Flushing water enters a surgical instrument through this fitting, which must take a Luer lock syringe (female, ISO 80369-7). Heights count from the shaft's axis. The hub has a flat at 8.2 mm with a counterbore 5.9 mm across and 1.2 mm deep for a 4 × 1 mm O-ring, and below it an M5 × 0.5 hole that opens into a bore of 3.5 mm radius, where a spindle turns. Between 9 and 11 mm lies the wall of a knob with a 7.5 mm hole; the fitting must drive the knob round and keep it from sliding off. A silicone cap with a 6.2 mm bore stretches over the mouth and grips the neck. Water at 2 bar, gas at 15 mmHg, steam at 134 °C. We need 1,500 a year.

One turned piece can be connector, seal clamp and key. I choose 316 stainless for a part that is always wet.

The mouth is 4.3 mm with a 6% cone 8.5 mm deep, and two lugs measure 7.8 mm across. The neck is 6.5 mm, which leaves the cap 0.3 mm of stretch and the mouth a 1.1 mm wall.

A 7.4 mm shank passes through the knob and seats metal to metal on the hub's flat. Under it the stem is 4.3 mm across, so the 1 mm cord is squeezed into 0.8 mm. The thread ends 3.9 mm from the axis, clear of the spindle. A 2.2 mm bore carries the water.

An 8 mm hexagon, its corners trimmed to 9 mm, takes the spanner. It overlaps the 7.5 mm hole and so holds the knob, with 0.1 mm of play.

The model, in CadQuery:

```python
"""Port. Z counts outward from the knob's outer face, 11 mm from the shaft's axis."""

from math import acos, cos, degrees, radians, sin

import cadquery as cq

FLAT_Z = 11
PORT_L, PORT_HEX, PORT_COLLAR_D, PORT_COLLAR_H = 12.5, 8, 9, 1.6  # hexagon under the cap's ring
LUER_MOUTH, LUER_TAPER, LUER_L, LUER_D, LUG_D, LUG_FLANK, LUG_H = 4.3, 0.06, 8.5, 6.5, 7.8, 55, 1  # female Luer lock, ISO 80369-7
PORT_HOLE = 7.5
PORT_M = 5
PORT_BORE = 2.2
PORT_END = 3.9
SEAT_Z = 8.2
PORT_RELIEF_D = 4.3
PORT_GLAND_L = 1.2
KNOB_PLAY = 0.1


def turned(outline):
    """A solid of revolution about Z from (place, diameter) pairs."""
    return (
        cq.Workplane("ZX")
        .polyline([(place, d / 2) for place, d in outline])
        .close()
        .revolve(360, (0, 0), (1, 0))
    )


def on_circle(d, angle):
    return d / 2 * cos(radians(angle)), d / 2 * sin(radians(angle))


def lugs():
    """Two lugs whose flanks run tangent to the Luer's barrel."""
    x, y = on_circle(LUER_D, LUG_FLANK)
    u, v = on_circle(LUG_D, LUG_FLANK - degrees(acos(LUER_D / LUG_D)))
    return (
        cq.Workplane("XY", origin=(0, 0, PORT_L - LUG_H))
        .moveTo(x, y)
        .lineTo(u, v)
        .threePointArc((LUG_D / 2, 0), (u, -v))
        .lineTo(x, -y)
        .threePointArc((0, -LUER_D / 2), (-x, -y))
        .lineTo(-u, -v)
        .threePointArc((-LUG_D / 2, 0), (-u, v))
        .lineTo(-x, y)
        .threePointArc((0, LUER_D / 2), (x, y))
        .close()
        .extrude(LUG_H)
    )


def port_hexagon():
    plane = cq.Workplane("XY", origin=(0, 0, KNOB_PLAY))
    height = PORT_COLLAR_H - KNOB_PLAY
    collar = plane.circle(PORT_COLLAR_D / 2).extrude(height)
    return plane.polygon(6, PORT_HEX / cos(radians(30))).extrude(height).intersect(collar)


end, seat, shank = PORT_END - FLAT_Z, SEAT_Z - FLAT_Z, PORT_HOLE - KNOB_PLAY
floor = LUER_MOUTH - LUER_TAPER * LUER_L

body = turned([
    (end, 0), (end, PORT_M - 0.8), (end + 0.4, PORT_M), (seat - PORT_GLAND_L, PORT_M),
    (seat - PORT_GLAND_L, PORT_RELIEF_D), (seat, PORT_RELIEF_D), (seat, shank),
    (KNOB_PLAY, shank), (KNOB_PLAY, LUER_D), (PORT_L - LUG_H, LUER_D), (PORT_L - LUG_H, 0),
])
bore = turned([
    (PORT_L, 0), (PORT_L, LUER_MOUTH), (PORT_L - LUER_L, floor),
    (PORT_L - LUER_L, PORT_BORE), (end, PORT_BORE), (end, 0),
])

result = body.union(port_hexagon()).union(lugs()).cut(bore)
```
